The three doors of our control cabinet are 1,910 mm high, but only 2 mm sheet steel, with upright edges folded 16 mm deep. Each hangs on a pivot at the top and bottom and has one lock near mid-height, so the foam gasket pushes it out of flat and dust gets in. Design an upright stiffener for the inside. Every door gets two, and one part should suit all three doors: 150 a year.

Measure from the door's edges.

- Stiffener centre lines: 54 mm from the hinged edge and 105 mm from the free edge.
- Cabinet frame: its opening begins 18 mm inside the door's outline on all sides. The stiffener has to pass through it as the door shuts.
- Lock: its axis is 40 mm from the free edge, and its tongue sweeps a radius of 33 mm.
- Cooling unit, on the middle door only: it sits outside, over an opening in the sheet that begins 87 mm from the free edge, 148 mm from the hinged edge, 223 mm from the bottom and 203 mm from the top.

The door is painted after the stiffeners are on.

The hinged edge is held only at its ends and the free edge only near its middle, so the gasket bows both. What the door lacks is stiffness along its height.

A hollow section gives that for little weight: S235, 30 × 50 mm with a 3 mm wall, sawn to length and welded to the sheet before painting.

- **Direction:** the 30 mm side lies on the door and the 50 mm side stands into the cabinet. Its second moment is then (30 × 50³ − 24 × 44³) / 12 = 142,000 mm⁴, less 14,000 mm⁴ for the rounded corners. That leaves 128,000 mm⁴, 2.3 times what the same tube gives lying flat.
- **Length:** 1,800 mm. On a 1,910 mm door this leaves 55 mm at each end, so the tube passes the frame's opening with 37 mm to spare above and below.
- **Width:** at 30 mm it stays 21 mm inside the opening on the hinged side, and 17 mm clear of the lock's tongue on the other.

The tube has no holes and no handed ends, so one part fits all six places.

At one of them the door has to suit the tube. On the middle door the tube near the free edge lies 90 to 120 mm from that edge. With the cooling unit's opening beginning at 87 mm, 1,484 mm of the tube's 1,800 mm would have no sheet to be welded to and the free edge could still bow. I therefore ask the door's designer to begin that opening 125 mm from the free edge, which leaves 5 mm of sheet beyond the tube for the weld. The tube would cover 30 mm of this 38 mm strip anyway.

The part in FreeCAD (millimetres):

```python
"""Door stiffener. Two of these tubes keep each cabinet door flat on its gasket.

x runs up the door from 20 mm below its lower edge, y across the door and z into the cabinet.
"""

import FreeCAD as App
import Part
from FreeCAD import Vector

TUBE_WALL = 3
STIFFENER = (30, 50)
STIFFENER_Z = (75, 1875)


def rounded(w, h, radius, span):
    """Bar along x, centred on the axis, with its four long edges rounded."""
    length = span[1] - span[0]
    bar = Part.makeBox(length, w, h, Vector(span[0], -w / 2, -h / 2))
    long_edges = [e for e in bar.Edges if abs(e.BoundBox.XLength - length) < 0.01]
    return bar.makeFillet(radius, long_edges)


def box_tube(w, h, span):
    """Rectangular hollow section along x."""
    outside = rounded(w, h, 2 * TUBE_WALL, span)
    inside = rounded(w - 2 * TUBE_WALL, h - 2 * TUBE_WALL, TUBE_WALL, span)
    return outside.cut(inside)


tube = box_tube(*STIFFENER, STIFFENER_Z)

result = tube
Part.show(result)
```
